Closing each end of a linear axis, this part holds the two bumpers that catch a runaway carriage. Taking heights from the mounting face and widths from the centreline, it screws to a 270 mm wide, 100 mm high channel by M5 threads at (±128, 90.5) and (±121.5, 17.5), and carries 20 mm bumpers at (±60, 93), each on an M4 screw that reaches 9 mm past the bumper's back. The worst crash is estimated at 12.7 kN, shared by both bumpers; T-nuts 8 mm wide must still slide into the channel's side slots, 7.5 mm deep at height 27.5, with the part in place, and 600 are needed a year.

A plate of 6061-T6, 270 × 105 × 15 mm, is milled from flat bar and anodised. It starts 1 mm above the mounting face, so it never bears on the frame, and its top at 106 mm backs the whole bumper. The 15 mm takes the M4 threads directly. Counterbores 10.5 mm deep sink the M5 heads and leave 4.5 mm under them, so that screws 25 mm long reach 20.5 mm into the channel.

At each side a notch 9 mm deep and 10.5 mm high opens the slot for the nuts.

The crash bends the plate between its upper screws and the bumpers, 68 mm apart. At 10 mm thick it would see 6,350 N × 68 mm / 1,683 mm³ = 257 MPa at the bumper holes. The alloy yields at about 240, so that plate would be 7% over yield, and the worst crash could leave it bent. At 15 mm the stress is 6,350 N × 68 mm / 3,788 mm³ = 114 MPa, under half of yield. The extra 5 mm stands outward, clear of the carriage.

The model, in CadQuery:

```python
"""End plate. Lies on its inner face; its y is the height above the mounting face."""

import cadquery as cq

CLEAR = {3: 3.4, 4: 4.5, 5: 5.5, 6: 6.6}
CBORE = {3: 6.5, 4: 8, 5: 10, 6: 11}
BASE_W = 270
SIDE_Y = BASE_W / 2
PAD_H = 1
TSLOT_Z = 27.5
UPPER_PORT, LOWER_PORT = (128, 90.5), (121.5, 17.5)  # x, y of the M5 threads in the channel's end
PORTS = [(side * y, z) for y, z in (UPPER_PORT, LOWER_PORT) for side in (-1, 1)]
END_T, END_H, END_R, END_CHAMFER = 15, 105, 5, 3
END_CBORE_DEPTH = 10.5  # leaves 4.5 under the heads
NOTCH_DEPTH, NOTCH_H, NOTCH_R, NOTCH_MOUTH_R = 9, 10.5, 3, 1
BUMPER_Y = 60
BUMPER_Z = 93


def row(pitch, count, middle=0):
    """Evenly spaced places about a middle."""
    return [middle + (i - (count - 1) / 2) * pitch for i in range(count)]


BUMPERS = [(y, BUMPER_Z) for y in row(2 * BUMPER_Y, 2)]

plate = (
    cq.Workplane("XY")
    .center(0, PAD_H + END_H / 2)
    .rect(BASE_W, END_H)
    .extrude(END_T)
    .edges("|Z and >Y")
    .fillet(END_R)
    .edges("|Z and <Y")
    .chamfer(END_CHAMFER)
)

# The notches let nuts into the T-slots
notches = (
    cq.Workplane("XY")
    .pushPoints([(-SIDE_Y, TSLOT_Z), (SIDE_Y, TSLOT_Z)])
    .rect(2 * NOTCH_DEPTH, NOTCH_H)
    .extrude(END_T)
    .edges("|Z")
    .fillet(NOTCH_R)
)
plate = (
    plate.cut(notches)
    .edges("|Z")
    .edges("<X or >X")
    .filter(lambda e: abs(e.Center().y - TSLOT_Z) < NOTCH_H)
    .fillet(NOTCH_MOUTH_R)
)

plate = (
    plate.faces(">Z")
    .workplane(origin=(0, 0, END_T))
    .pushPoints(PORTS)
    .cboreHole(CLEAR[5], CBORE[5], END_CBORE_DEPTH)
    .pushPoints(BUMPERS)
    .hole(4)
)

result = plate
```
